- Covers the cable drum at a robot's base, turns with the column above it and carries cable fittings.
- Datum: turning axis; z = 0 at the fixed drum's top edge, outside radius 330 mm. Keep water out of the drum.
- Column: downward seat at z = 23, eight M8 threads 12 deep on a 356 circle, first on +x; 10 mm pin at x = −196; a 300 mm hub passes through.
- Gauge cartridge, M8, at radius 229, −159°; its shoulder must sit at z = 12.
- On top: conduit elbow at (−262, 80), M6 on a 74 square, its 48 mm bore taking cables up out of the drum; clamp at (−122, −228), two M6 68 apart, along 78°; electronics box, M5 on 50 × 100 about (−25, 294); pointer bracket, M6 at (−366, ±11); M5 for a cable tie (−210, 279) and earth lug (−120, 215).
- Underneath: clamp at radius 288, 140°, two M6 68 apart, tangential.
- Dust and hosing; 1,000 a year.

The disc is a wide plate with many small mounting faces at one height, so I sand-cast it in A356. Pads and ribs all end level with the column's seat, and one milling pass finishes them.

It fills z = 4 to 23, which leaves 4 mm over the fixed drum. The outside radius is 402 mm, a 72 mm overhang, and the upper face falls toward the rim, so water runs off outside the drum. The eight M6 threads for elbow and clamps, and the gauge's M8, run through into the drum, so all nine are sealed with medium threadlocker.

The column screws enter from below in 9 mm deep counterbores. The 10 mm left under each head lets an M8x20 engage 10 mm of thread. The 301 mm bore clears the hub; a reamed 10 mm hole takes the pin and sets the disc's angle.

At the gauge, a 20 mm spot face leaves 8 mm of metal. With the 4 mm gap below, that puts the cartridge's shoulder at z = 12.

The part in CadQuery (millimetres):

```python
"""Disc. The brief's z = 0, the fixed drum's top edge, is z = 421 here."""

import math
import cadquery as cq

POSE = {"A1": -180, "A2": -131.5, "A3": 117.5, "A4": 0, "A5": 0, "A6": 0}
MASTERING = {"A1": 0, "A2": -80, "A3": 90, "A4": 0, "A5": 0, "A6": 0}  # the joints' angles, in degrees, at which their gauges are read
STOCK = 3  # on the machined faces of castings
PITCH = {5: 0.8}
CLEARANCE = {8: 9}
DOWEL_D = 10
DRUM_Z1 = 421
GAUGE_THREAD = 8
GAUGE_REACH = 12
POST_AT = (229, 21)
DISC_R, DISC_Z0, DISC_Z1, DISC_RIM, DISC_FLAT, DISC_BORE = 402, 425, 444, 11, 312, 300
RIM_HOLE = (355, 61)
CLAMP_SCREWS = 68
DISC_CLAMP_TURN = -12
DISC_CLAMP = (-122, -228)
LOOP_CLAMP = (288, 140)
DISC_DOWEL = (-196, 0)
ELBOW_AT = (-262, 80)
ELBOW_SCREWS = 74
BRACKET_X1 = -352
RDC_AT = (20, 294)
RDC_SIZE = (200, 148, 56)
TIE_SCREW = 20
DISC_TIES = [((-200, 262), 30)]  # x, y and heading
DISC_EARTH = (-120, 215)
PAD_DEPTH, PAD_DRAFT = 16, 15


def polar(r, degrees):
    return r * math.cos(math.radians(degrees)), r * math.sin(math.radians(degrees))


def ring(pcd, count, start=None):
    """A bolt circle; it straddles the x axis unless a start angle is given."""
    return [polar(pcd / 2, (180 / count if start is None else start) + 360 * k / count) for k in range(count)]


def corners(w, h, at=(0, 0)):
    return [(at[0] + i * w / 2, at[1] + j * h / 2) for i, j in ((1, 1), (-1, 1), (-1, -1), (1, -1))]


def beside(at, distance, degrees):
    return tuple(a + b for a, b in zip(at, polar(distance, degrees)))


def pair(at, distance, degrees):
    return [beside(at, way * distance / 2, degrees) for way in (1, -1)]


LOOP_AT = polar(LOOP_CLAMP[0], -LOOP_CLAMP[1])  # seen from below
RDC_FEET = corners(50, 100, (RDC_AT[0] - 45, RDC_AT[1]))
DISC_SCREWS = ring(356, 8, 0)
A1_GAUGE_AT, A1_GAUGE_Z = polar(POST_AT[0], POST_AT[1] + POSE["A1"] - MASTERING["A1"]), DRUM_Z1 + GAUGE_REACH


def pad(w, h, r, at, angle=0):
    """A round-cornered pad, undrafted, below the casting's top."""
    return (
        cq.Workplane("XY")
        .box(w, h, PAD_DEPTH, centered=(True, True, False))
        .edges("|Z")
        .fillet(r)
        .rotate((0, 0, 0), (0, 0, 1), angle)
        .translate((at[0], at[1], DISC_Z1 + STOCK - PAD_DEPTH))
    )


def disc_casting():
    top, bore = DISC_Z1 + STOCK, DISC_BORE / 2 - STOCK
    rim, foot = (DISC_R - 1, DISC_Z0 + DISC_RIM), (DISC_FLAT + 6, DISC_Z1 - 3)
    profile = (
        cq.Sketch()
        .polygon([(DISC_R, DISC_Z0), rim, foot, (DISC_FLAT, top), (bore + 1, top), (bore, DISC_Z0), (DISC_R, DISC_Z0)])
        .vertices(cq.selectors.BoxSelector((foot[0] - 0.5, rim[1] - 0.5, -1), (rim[0] + 0.5, foot[1] + 0.5, 1)))
        .fillet(5)
        .reset()
    )
    casting = cq.Workplane("XZ").placeSketch(profile).revolve(360, (0, 0, 0), (0, 1, 0))

    # pads for elbow, pointer bracket, electronics box and tie mount, four ribs and a spare pad
    pads = (
        pad(ELBOW_SCREWS + 20, ELBOW_SCREWS + 20, 10, ELBOW_AT)
        .union(pad(96, 130, 14, (-340, 0)))
        .union(pad(RDC_SIZE[0] - 10, RDC_SIZE[1] - 10, 14, RDC_AT))
    )
    for at, angle in DISC_TIES:
        pads = pads.union(pad(56, 80, 14, at, angle))
    ribs = cq.Workplane("XY", origin=(0, 0, top - PAD_DEPTH)).polarArray(340, -55, 360, 4).slot2D(100, 22).extrude(PAD_DEPTH)
    pads = pads.union(ribs).union(pad(84, 80, 14, polar(340, -108), -108))

    # each outline widens downwards by the draft
    spread = PAD_DEPTH * math.tan(math.radians(PAD_DRAFT))
    for face in pads.faces(">Z").vals():
        outline = face.outerWire()
        base = outline.offset2D(spread, "intersection")[0].moved(cq.Location((0, 0, -PAD_DEPTH)))
        casting = casting.union(cq.Workplane(obj=cq.Solid.makeLoft([outline, base])))

    # cable way
    cable_way = cq.Solid.makeCone(33, 34, top - DISC_Z0, cq.Vector(*ELBOW_AT, DISC_Z0), cq.Vector(0, 0, 1))
    return casting.cut(cq.Workplane(obj=cable_way))


disc_top = cq.Workplane("XY", origin=(0, 0, DISC_Z1))
disc_under = cq.Workplane(cq.Plane(origin=(0, 0, DISC_Z0), xDir=(1, 0, 0), normal=(0, 0, -1)))

# top face
disc = disc_casting().cut(disc_top.circle(DISC_R + 5).extrude(STOCK + 1))

tapped_through = [
    *pair(DISC_CLAMP, CLAMP_SCREWS, 90 + DISC_CLAMP_TURN),  # clamp screws
    *corners(ELBOW_SCREWS, ELBOW_SCREWS, ELBOW_AT),  # elbow screws
    *pair((BRACKET_X1 - 14, 0), 22, 90),  # bracket screws
]
box_and_tie_screws = RDC_FEET + [beside(at, TIE_SCREW, a + 90) for at, a in DISC_TIES]

# bore, dowel, rim hole, A1 gauge and screws from above
disc = (
    disc.copyWorkplane(disc_top)
    .pushPoints([(0, 0)])
    .hole(DISC_BORE + 1)
    .pushPoints(tapped_through)
    .hole(6)
    .pushPoints([DISC_DOWEL])
    .hole(DOWEL_D)
    .pushPoints([RIM_HOLE])
    .hole(12)
    .pushPoints([A1_GAUGE_AT])
    .cboreHole(GAUGE_THREAD, 20, DISC_Z1 - A1_GAUGE_Z)
)

# blind taps, with their drilled ends
for spots, depth in ((box_and_tie_screws, 12), ([DISC_EARTH], 13)):
    disc = (
        disc.copyWorkplane(disc_top)
        .pushPoints(spots)
        .hole(5, depth)
        .pushPoints(spots)
        .hole(5 - PITCH[5], depth + 2 * PITCH[5])
    )

# column screws with their seats, and the loop clamp, from below
disc = (
    disc.copyWorkplane(disc_under)
    .pushPoints(DISC_SCREWS)
    .cboreHole(CLEARANCE[8], 16, 9)
    .pushPoints([LOOP_AT])
    .hole(88, 1)
    .pushPoints(pair(LOOP_AT, CLAMP_SCREWS, 90 - LOOP_CLAMP[1]))
    .hole(6)
)

result = disc
```
